An owner lifts a pool robot, full of water, by this bar: 200 N in one wet hand. It joins two moulded arms, whose facing sockets are 32.7 mm in bore at the mouth and 128 mm apart. In each socket, two pads stop the bar's end, 190 mm from pad to pad. Through the pads come two 4.2 mm thread-forming screws, 16 mm long, 9.5 mm to each side of the bar's axis, with 12.5 mm left for thread. Sun, salt and chlorine act on it all summer. 20,000 are wanted each year.

A bar with one section from end to end is cheapest as an extruded profile sawn to length, and PVC stands pool water. The outside is 32 mm, which fills the hand and enters the sockets with a little play. Sawn at 190 mm, it reaches the pads at both ends.

The wall is 2.4 mm. If the bar is taken as held only at its very ends, 200 N in the middle gives 200 x 190 / 4 = 9,500 N mm. The tube's section modulus is 1,538 mm³, so the stress is 6.2 MPa, far below what PVC yields at.

The screws need something to bite in, so two ports of 8 mm run the full length inside, 9.5 mm off the axis, each joined to the wall and with a 3.3 mm hole. Two screws at each end also keep the bar from turning in the arms.

CAD program (build123d, mm):

```python
"""Crossbar."""

from build123d import *

BIG, SHORT, MID, SMALL = (4.2, 16), (4.2, 13), (3.5, 13), (2.9, 9.5)
PILOT = {BIG: 3.3, SHORT: 3.3, MID: 2.8, SMALL: 2.3}
BAR_D = 32
BAR_PORT = 9.5
BAR_HALF = 95


def crossbar_section():
    with BuildSketch() as section:
        Circle(BAR_D / 2)
        Circle(BAR_D / 2 - 2.4, mode=Mode.SUBTRACT)
        with Locations((-BAR_PORT, 0), (BAR_PORT, 0)):  # screw ports
            Circle(4)
        with Locations((-BAR_PORT - 3, 0), (BAR_PORT + 3, 0)):
            Rectangle(4, 5)
        with Locations((-BAR_PORT, 0), (BAR_PORT, 0)):
            Circle(PILOT[BIG] / 2, mode=Mode.SUBTRACT)
    return section.sketch


with BuildPart() as bar:
    extrude(crossbar_section(), amount=BAR_HALF, both=True)

result = bar.part
```
